- The bar on which one side of a toy drone lands. 100,000 a year.
- Datum: its middle, where the leg joins.
- Leg fitting: an ABS tee with a through bore of 4.56 mm, 14 mm long, centred on the datum.
- Two foam feet, 10 mm long with 4.0 mm bores, are centred 35 mm to each side. They must be stretched on so that they stay put.
- ABS end caps butt against the feet's outer ends, with sockets 4.56 mm wide and 5 mm deep.
- Load: 5 N upward on either foot, with no lasting bend.
- It should be light and cheap, and the joints with tee and caps must not work loose.

Nothing here needs more than a straight tube, so it is cut from extruded stock and left plain.

An outside diameter of 4.5 mm slides into tee and caps with 0.03 mm a side, a good gap for solvent cement. ABS is chosen because tee and caps are ABS too, and the three weld into one. The same diameter stretches the foam's 4.0 mm bores, so the feet grip without glue.

The length is 90 mm. Each foot ends 40 mm from the middle, and the last 5 mm fills the cap's socket.

The wall is 0.9 mm. A landing on one foot bends the tube at the tee's edge, 28 mm away: 5 × 28 = 140 N mm, over 7.8 mm³, gives 18 MPa. That is under half the yield of ABS. A solid rod would weigh over half as much again for little gain in strength.

CAD program (build123d, mm):

```python
"""Skid. It runs along z from one end at the origin; the brief's datum, its middle, lies at z = 45."""

from build123d import *

TUBE_D, TUBE_WALL, SKID_L = 4.5, 0.9, 90
BASE = (Align.CENTER, Align.CENTER, Align.MIN)


def bore(d, start, end, mode=Mode.SUBTRACT):
    """A round hole along z from start to end, without draft."""
    with Locations((0, 0, min(start, end))):
        Cylinder(d / 2, abs(end - start), align=BASE, mode=mode)


def tube(length):
    with BuildPart() as part:
        Cylinder(TUBE_D / 2, length, align=BASE)
        bore(TUBE_D - 2 * TUBE_WALL, 0, length)
    return part.part


with BuildPart() as skid:
    add(tube(SKID_L))

result = skid.part
```
